- Carries a hinged brass lid and stops it when open at 115°.
- Datum: pin axis, lid shut; "in" is toward the lid's centre.
- Pin: 2.5 mm. The fixed knuckles stand 16.6 mm apart.
- Lid: flat underside 4.68 mm above the pin, with two 1.6 mm holes 9.8 mm in and 5 mm either side of the middle. A window begins 13.6 mm in.
- Fixed deck below: 2.1 mm above the pin, from 5.6 mm in.
- Fixed ledge for the stop: 2.3 mm below the pin, reaching 2.5 mm out.
- A coil spring, 4.3 mm across and 9.0 mm long, sits on the pin in the middle; its leg reaches 4.5 mm in to press on the lid.
- Worst load: 10 N pushing the open lid back at its far edge, 75 mm from the pin.
- A compass needle is close by. 2,000 a year.

Between deck and lid there are 2.58 mm, so the leaf is a 1.6 mm pad under the lid, held by two 1.5 mm brass rivets, with arms dropping to the pin.

The middle belongs to the spring. A fork 9.4 mm wide leaves two 3.5 mm knuckles, with 0.1 mm of side play to the fixed ones. The heel above the pin is cut so that at 115° its flat lies on the ledge, between 1.25 and 2.5 mm out.

Forced open, the lid pries about the pad's edge: 10 N × 70 mm = 700 N mm. With 5.1 mm from edge to rivets they share 137 N, or 39 MPa each. The two arms, about 2 mm thick there, see 700 / 4.7 = 150 MPa. Radii of 4.2 mm where pad and arm meet keep that section full.

C360 brass bar is non-magnetic and mills well. The whole profile is cut in one setting, and the pin's hole is reamed to 2.6 mm.

The model, in FreeCAD:

```python
"""Lid leaf. The pin lies on x; a pad that is riveted under the lid carries two knuckles."""

import FreeCAD as App
import Part
from FreeCAD import Vector
from math import cos, radians, sin

HEIGHT = 16.5
LID_T = 1.52
HINGE_Y = 36.8
HINGE_Z = 10.3
KNUCKLE_R = 2.1
OPEN = 115
HINGE_BORE = 2.6
LID_LEAF_W = 16.4
FORK_W = 9.4
FORK_Y = -6.4
FORK_R = 1.7
LEAF_FILLET = 4.2
PAD_Y = (-12.4, -4.7)
PAD_T = 1.6
LEDGE_Y, LEDGE_Z = 2.5, -2.3  # from the pin: the stop of the open lid
RIVET_HOLE = 1.6
LID_RIVETS = [(-5, 27), (5, 27)]


def turned(y, z, angle):
    """The point (y, z), turned about the pin."""
    a = radians(angle)
    return (y * cos(a) - z * sin(a), y * sin(a) + z * cos(a))


def on_knuckle(angle, run=0.0):
    """A point on the knuckle's tangent at angle, seen from +x, from the pin; the lid's centre lies toward -y."""
    return turned(KNUCKLE_R, run, angle)


def lid_leaf_body():
    """The heel lies on the body leaf's ledge when the lid is open."""
    top = HEIGHT - LID_T - HINGE_Z
    heel = [turned(y, LEDGE_Z, OPEN) for y in (LEDGE_Y / 2, LEDGE_Y)]
    valley = (-1.9, heel[1][1])
    throat = on_knuckle(220, (on_knuckle(220)[1] - top + PAD_T) / cos(radians(40)))
    x = -LID_LEAF_W / 2
    points = [Vector(x, y, z) for y, z in [
        on_knuckle(10), *heel, valley, (PAD_Y[1], top), (PAD_Y[0], top),
        (PAD_Y[0], top - PAD_T), throat, on_knuckle(220),
    ]]
    arc = Part.Arc(points[-1], Vector(x, *on_knuckle(300)), points[0])
    outline = Part.Wire(Part.makePolygon(points).Edges + [arc.toShape()])
    body = Part.Face(outline).extrude(Vector(LID_LEAF_W, 0, 0))
    corners = [Vector(0, *valley), Vector(0, *throat)]
    edges = [
        e for e in body.Edges
        if any(e.CenterOfMass.distanceToPoint(p) < 1e-4 for p in corners)
    ]
    body = body.makeFillet(LEAF_FILLET, edges)
    bore = Part.makeCylinder(HINGE_BORE / 2, LID_LEAF_W + 2, Vector(x - 1, 0, 0), Vector(1, 0, 0))
    return body.cut(bore)


fork = Part.makeBox(FORK_W, HEIGHT, 2 * HEIGHT, Vector(-FORK_W / 2, FORK_Y, -HEIGHT))
fork = fork.makeFillet(
    FORK_R,
    [e for e in fork.Edges if abs(e.Vertexes[0].Z - e.Vertexes[-1].Z) > HEIGHT],
)
rivet_holes = [
    Part.makeCylinder(RIVET_HOLE / 2, HEIGHT, Vector(x, y - HINGE_Y, 0))
    for x, y in LID_RIVETS
]

result = lid_leaf_body().cut(fork)
for hole in rivet_holes:
    result = result.cut(hole)
Part.show(result)
```
